The forearms of a delta robot are thin laminate tubes with a ball joint at each end. This fitting joins tube and joint.

- Datum: the end face of the ball joint's shank, 6.5 mm across, with an M3 thread 10 mm deep.
- Tube: 5 mm outside, 3 mm inside, coaxial. Its end lies 4.5 mm from the datum.
- All forearms must be exactly alike between ball centres. An assembly jig sets that length; the tubes' sawn length varies by a few tenths of a millimetre.
- Load: 40 N, pull or push, reversing as the arm moves.
- Weight counts, because the forearms are the fastest part of the arm.
- Dry indoor use.
- 36 a year.

A round part with a thread at one end and a socket at the other is turned from bar. I use aluminium 7075-T6 because the small threaded end has to be strong and light.

The stud is 8 mm long. A relief, 2.3 mm in diameter, lets the shoulder seat flat on the joint. It is the weakest section: 40 N over 4.15 mm² is about 10 MPa.

The socket is 5.1 mm wide, which leaves 0.05 mm all round for epoxy. It is 15 mm deep with its floor 4 mm from the datum, so the tube ends 0.5 mm short of it. That gap takes up the saw's error and leaves the length to the jig. The bond covers 14.5 mm of tube, about 228 mm², and carries under 0.2 MPa.

Outside, the fitting matches the shank at 6.5 mm and widens to 7.5 mm, for a 1.2 mm wall round the glue.

The part in CadQuery (millimetres):

```python
"""Ferrule."""

import cadquery as cq

LEAD_IN = 0.3  # chamfer at the socket's mouth
ROD_END_D = 6.5
FERRULE_D, FERRULE_L, FERRULE_BORE, FERRULE_STUD, FERRULE_RELIEF = 7.5, 19, 15, 8, (2.3, 1.5)
ROD_D = 5
GLUE_GAP = 0.1


def ferrule_profile():
    """(radius, z) from the stud's tip to the mouth."""
    neck, wide = FERRULE_RELIEF
    return [
        (1.1, -FERRULE_STUD),
        (1.5, 0.4 - FERRULE_STUD),
        (1.5, -wide),
        (neck / 2, -wide),
        (neck / 2, 0),
        (ROD_END_D / 2, 0),
        (FERRULE_D / 2, 2),
        (FERRULE_D / 2, FERRULE_L - 0.3),
        (FERRULE_D / 2 - 0.3, FERRULE_L),
    ]


def make_ferrule():
    """Origin on the shoulder that meets the rod end."""
    return (
        cq.Workplane("XZ")
        .polyline([(0, -FERRULE_STUD), *ferrule_profile(), (0, FERRULE_L)])
        .close()
        .revolve(360, (0, 0), (0, 1))
        .faces(">Z")
        .workplane(origin=(0, 0, FERRULE_L))
        .hole(ROD_D + GLUE_GAP, FERRULE_BORE)
        .faces(">Z")
        .edges(cq.selectors.RadiusNthSelector(0))
        .chamfer(LEAD_IN)
    )


result = make_ferrule()
```
